This is the scale plate of a 0 to 4 A panel meter, read through an arched window of 23 mm radius and mounted in a round bore of 50 mm. Positions count from the bore's centre. The pointer's axis is at y -8.5 mm, and its tip sweeps at 23.7 mm radius. A fixed bridge 13.6 x 7.2 mm, centred on that axis, stands up through the plate, and the pointer dips down within 7.5 mm of the axis. Two M2 screws hold the plate at x ±13, y -2.3 mm. The pointer is already fitted, so the plate must slide in beneath it from above. It needs a mark every 0.2 A over 82°, spaced from 2.5° at the ends to 6° near the middle. Production is 30,000 a year.

The plate has to go in after the pointer, so a closed hole round the movement is ruled out. Instead a notch of 7.7 mm radius, centred at y -8, opens downward in a 40° flare. Its throat is about 15 mm wide and passes the 13.6 mm bridge; rounded corners keep it from catching.

Aluminium sheet 0.6 mm thick is stiff enough to lie flat under two screws, and is pierced and blanked. The outside is 48 mm across, 1 mm clear of the bore all round. The screw holes are 2.2 mm.

The 21 marks start 23 mm from the pointer's axis, so the tip just overlaps them. They are engraved as 60° grooves 0.28 mm deep, about 0.3 mm wide. Every fifth one is 2.8 mm long and the others 1.5 mm, which picks out each whole ampere. The plate is painted, and the grooves are filled dark afterwards.

CAD program (FreeCAD, mm):

```python
"""Dial."""

from math import radians, sqrt, tan
import FreeCAD as App
import Part
from FreeCAD import Vector

PIVOT_Y = -8.5
DIAL_R = 24
DIAL_T = 0.6
NOTCH_R, NOTCH_Y, FLARE_Y, FLARE_ANGLE, NOTCH_ROUND = 7.7, -8, -6.8, 40, 3
DIAL_SCREW_X, DIAL_SCREW_Y = 13, -2.3
SCALE_R, TICK_SHORT, TICK_LONG, TICK_DEPTH, TICK_VEE = 23, 1.5, 2.8, 0.28, 60
TICKS = (-41, -38.5, -34.5, -31, -26.5, -21.5, -17, -11, -5.5, 0.5, 5.5,
         9.5, 14.5, 18.5, 22.5, 26, 29.5, 32.5, 35.5, 38.5, 41)  # degrees clockwise, one each 0.2 A
M2_FIT = 2.2


def prism(points, direction):
    """A closed polygon extruded along a vector."""
    return Part.Face(Part.makePolygon(points + points[:1])).extrude(direction)


def tick(length):
    """A vee groove along +y from the scale's arc."""
    half = TICK_DEPTH * tan(radians(TICK_VEE / 2))
    return prism(
        [Vector(-half, SCALE_R, 0), Vector(0, SCALE_R, -TICK_DEPTH), Vector(half, SCALE_R, 0)],
        Vector(0, length, 0),
    )


throat = sqrt(NOTCH_R**2 - (FLARE_Y - NOTCH_Y) ** 2)
mouth = throat + DIAL_R * tan(radians(FLARE_ANGLE))
notch = Part.makeCylinder(NOTCH_R, DIAL_T, Vector(0, NOTCH_Y, 0))
flare = prism(
    [
        Vector(-throat, FLARE_Y, 0),
        Vector(-mouth, FLARE_Y - DIAL_R, 0),
        Vector(mouth, FLARE_Y - DIAL_R, 0),
        Vector(throat, FLARE_Y, 0),
    ],
    Vector(0, 0, DIAL_T),
)
screws = [
    Part.makeCylinder(M2_FIT / 2, DIAL_T, Vector(x, DIAL_SCREW_Y, 0))
    for x in (-DIAL_SCREW_X, DIAL_SCREW_X)
]
dial = Part.makeCylinder(DIAL_R, DIAL_T).cut(notch).cut(flare).removeSplitter()
corners = [
    e for e in dial.Edges
    if e.BoundBox.ZLength > DIAL_T / 2 and e.CenterOfMass.y < FLARE_Y + 0.01
]
dial = dial.makeFillet(NOTCH_ROUND, corners).cut(screws)

grooves = []
for k, angle in enumerate(TICKS):
    groove = tick(TICK_SHORT if k % 5 else TICK_LONG)
    groove.rotate(Vector(0, 0, 0), Vector(0, 0, 1), -angle)
    groove.translate(Vector(0, PIVOT_Y, DIAL_T))
    grooves.append(groove)

result = dial.cut(grooves).removeSplitter()
Part.show(result)
```
